Four polyurethane rings stop the swinging drive rod of a switch, and each needs a pin to hold it against the inner face of a 1.9 mm steel wall. The ring has an 8 mm bore, is 22 mm across and 10 mm long, and must not be squeezed endwise. At each end of its swing the 7.9 mm rod strikes two rings with an estimated 1.3 J, still to be tested, and presses them in by 2.8 mm. That makes a peak of about 2 × 0.65 J / 2.8 mm = 460 N on each pin, 7.2 mm from the wall. The rod also crosses the ring's free end, where its near side comes within 7.9 mm of the pin's axis. The place is dry and greased, and 12,000 pins are needed a year.

At 12,000 a year a plain stepped pin suits cold heading, and C10C is soft enough to be headed and then riveted. It is zinc plated.

The body is 8 mm across and exactly as long as the ring, 10 mm. Its shoulder therefore seats on the wall when the 6 mm tail is upset behind it, and the riveting force does not crush the polyurethane.

The head is 11.1 mm across and 2 mm thick. It overlaps the ring's bore by 1.6 mm all round, yet its edge lies 5.6 mm from the axis. The rod comes to 7.9 mm, so 2.3 mm stays free at the deepest squeeze.

The tail is the weakest section. The blow bends it with 460 N × 7.2 mm = 3.3 N·m, or about 155 MPa in 6 mm of diameter.

The model, in build123d:

```python
"""Buffer pin."""

from build123d import *

G14 = 1.9
BUFFER_L = 10
BUFFER_PIN_STEPS, BUFFER_PIN_TAIL = [(8, BUFFER_L), (11.112, 2)], (6, G14)


def with_tail(steps, tail, riveted=True):
    """A pin's steps and where they begin: its tail, below z = 0, is upset to a head 1.5 d across, or still straight."""
    d, grip = tail
    below = [(1.5 * d, d / 4), tail] if riveted else [(d, grip + 1.5**2 * d / 4)]
    return below + steps, -sum(length for _, length in below)


def turned(steps, z=0):
    """A stepped pin that rises from z."""
    corners = [(0, z)]
    for d, length in steps:
        corners += [(d / 2, z), (d / 2, z + length)]
        z += length
    with BuildPart() as part:
        with BuildSketch(Plane.XZ):
            Polygon(*corners, (0, z), align=None)
        revolve(axis=Axis.Z)
    return part.part


riveted = True

result = turned(*with_tail(BUFFER_PIN_STEPS, BUFFER_PIN_TAIL, riveted))
```
